- Collects the current at the outer end of a string of solar cells on a satellite panel: 0.38 A.
- Datum: the last cell's end edge, on the panel's centreline; distances run away from the cell.
- It is bonded to an insulating film 64 mm wide that ends at 6.5 mm. Start no nearer than 0.5 mm to the cell.
- Foil tabs from the cell, at 18 and 24 mm to each side, reach to 2 mm and lie 0.3 mm above the film. They are soldered on. Between them a lobe of the same foil, 15 mm wide, reaches to 4.5 mm on the centreline and lies on the bar too, under the hold-down line.
- A terminal pin, 1 mm in diameter, comes up through the aluminium panel at 7.2 mm on the centreline. It stands in a ceramic bush, 2.5 mm in diameter, whose top is level with the film's. The film is cut away round it, 5 mm wide. The joint must be soldered and inspected from above.
- A taut hold-down line, 0.3 mm thick, crosses the panel at 3 mm and must not touch glass.
- Height over the film: 1 mm at most. Vacuum. Four a year.

Copper carries the current and takes solder; silver plating keeps it solderable. The shape is flat, so it is laser cut from sheet.

The thickness follows from the foil tabs: 0.3 mm brings the bar level with them, and they land without a bend. All the current meets in the lug, 3 mm wide: 0.38 / 0.9 = 0.42 A/mm², so current does not set the size. The strip's width of 5 mm is there for the foil and for the line, which crosses near the middle of the strip. At 62 mm long the bar supports that line over nearly the whole panel and leaves 1 mm of film at each end as insulation. The taut line bends down over both ends of the bar, and upper edges left sharp from the laser can chafe it. These two edges are therefore rounded to 0.1 mm, and smoothed before plating.

A 3 mm wide lug runs out from the middle to the terminal. Its 1.1 mm hole drops over the pin. The lug rests on the pin's bush where the film is cut away, clear of the aluminium, so the joint is made on top and can be seen.

The model, in CadQuery:

```python
"""Bus bar. The origin is the middle of the strip's underside, on the film, 3.5 mm from the cell's end edge; -y points away from the cell."""

import cadquery as cq

STRIP_T, BAR_W, BAR_L = 0.3, 62, 5  # the sheet is as thick as the foil tabs lie above the film
BAR_LUG = 3.7
BAR_LUG_W = 3
BAR_LUG_HOLE = 1.1
END_R = 0.1  # the taut line bends over the strip's ends; smoothed before plating
lug_x = 0
lug_y = -BAR_LUG

lug = (
    cq.Workplane("XY")
    .center(lug_x, lug_y / 2)
    .slot2D(BAR_LUG + BAR_LUG_W, BAR_LUG_W, 90)
    .extrude(STRIP_T)
)

result = (
    cq.Workplane("XY")
    .rect(BAR_W, BAR_L)
    .extrude(STRIP_T)
    .union(lug)
    .moveTo(lug_x, lug_y)
    .circle(BAR_LUG_HOLE / 2)
    .cutBlind(STRIP_T)
    .faces(">Z")
    .edges("<X or >X")
    .fillet(END_R)
)
```
